A slurry pump hangs under a 12 mm plate on four rubber mounts. At each one an M12 bolt comes down through the mount and a 20 mm hole in the plate into the pump. The upper half of the mount is a rubber ring on top of the plate, 44 across and 15 high, with a steel sleeve in its middle for the bolt.

Design what goes between the bolt's head, 18 across flats, and that ring. It has to press on the rubber evenly, and if the rubber tears or perishes the pump must not drop. Pump and piping weigh 145 kg; count on twice that when the crane snatches. Their centre of gravity lies close to the line through the two front mounts, a little left of the middle. It stands in dirty water. 24 a year.

Two duties set the diameter. To load the rubber evenly the piece must cover all of the 44 mm ring, and to catch the pump it must not pass the 20 mm hole. A disc of 50 does both. A standard large M12 washer is 37 across and would leave the ring's rim free to bulge.

The four mounts don't share the weight alike: the front two carry nearly all of it, and the left one the most. To be safe, let one mount take it all: 145 × 9.81 = 1422 N, or 2845 N when the crane snatches. If the rubber is gone, the disc lands on the plate, and the bolt's head bears almost over the hole's edge. The shear round the head is 2845 / (π × 18 × 5) = 10 MPa. So 5 mm is ample for strength, and it keeps the disc flat on the rubber.

The bore is 13 for the M12 bolt. It is laser-cut from 304 plate and tumbled to take off the sharp edges.

CAD program (CadQuery, mm):

```python
"""Snubbing washer. Covers the whole top of a rubber mount."""

import cadquery as cq

SNUBBER_D, SNUBBER_T = 50, 5

outside = SNUBBER_D
bore = 13
length = SNUBBER_T

result = cq.Workplane("XY").circle(outside / 2).circle(bore / 2).extrude(length)
```
